- One of two parallel arms that carry a track's idler wheel and slide with it inside a channel when a stone jams.
- Datum: the idler's axle; distances run rearward.
- An M12 bolt passes through the arm into the axle's end, and clamps a guide bush on the outside.
- A second guide bush sits 150 behind, held by an M12 bolt from outside. The inner side cannot take a nut.
- A cross block, 20 thick and 40 high, is welded between the arms from 113 to 133. The recoil spring pushes on it.
- The spring's rear seat faces the arm at 236. The recoil must stop solidly after 15 mm.
- The arm's outer face is 59 from the middle, its inner face 49. The channel's web is 39 above the axle.
- Load: 4.9 kN along each arm. 480 a year.

Since both faces are given, the arm is a flat strap of 10 mm S235, laser-cut and zinc plated with its fork. It is 40 mm high, as the block is, so the welds run its full height. Between axle and block, 4.9 kN over 40 x 10 mm is only 12 MPa; on the M12 bolt's hole it is 41 MPa.

The front end is round about the axle, with a 13.5 mm hole. At 150 mm the arm itself is tapped M12, since no nut fits inside.

The tail does the stopping. It runs on to 221 mm, 15 short of the spring seat, so when the recoil is used up the two arms land squarely on the seat and the spring is never crushed. No separate stop is needed.

The part in FreeCAD (millimetres):

```python
"""Fork arm."""

import FreeCAD as App
import Part
from FreeCAD import Vector

THICK = 10
CLEAR = {3: 3.4, 4: 4.5, 5: 5.5, 6: 6.6, 8: 9, 10: 11, 12: 13.5}  # ISO 273 medium
SPRING_FITTED = 111
RECOIL = 15
SPRING_POCKET = (51, 4)
SPRING_GAP = SPRING_FITTED - 2 * SPRING_POCKET[1]
FORK_H = 40
FORK_BLOCK_BACK = 133
GUIDE_BACK = 150
FORK_L = FORK_BLOCK_BACK + SPRING_GAP - RECOIL  # the arms' tails stop the recoil on the spring seat


def hole(x, y, d):
    """Round hole through the arm's thickness."""
    return Part.makeCylinder(d / 2, THICK + 2, Vector(x, y, -THICK / 2 - 1))


r = FORK_H / 2
z = -THICK / 2
outline = Part.Wire([
    Part.Arc(Vector(0, -r, z), Vector(r, 0, z), Vector(0, r, z)).toShape(),
    Part.LineSegment(Vector(0, r, z), Vector(-FORK_L, r, z)).toShape(),
    Part.LineSegment(Vector(-FORK_L, r, z), Vector(-FORK_L, -r, z)).toShape(),
    Part.LineSegment(Vector(-FORK_L, -r, z), Vector(0, -r, z)).toShape(),
])
arm = Part.Face(outline).extrude(Vector(0, 0, THICK))
arm = arm.cut(hole(0, 0, CLEAR[12]))
arm = arm.cut(hole(-GUIDE_BACK, 0, 12))  # M12

result = arm
Part.show(result)
```
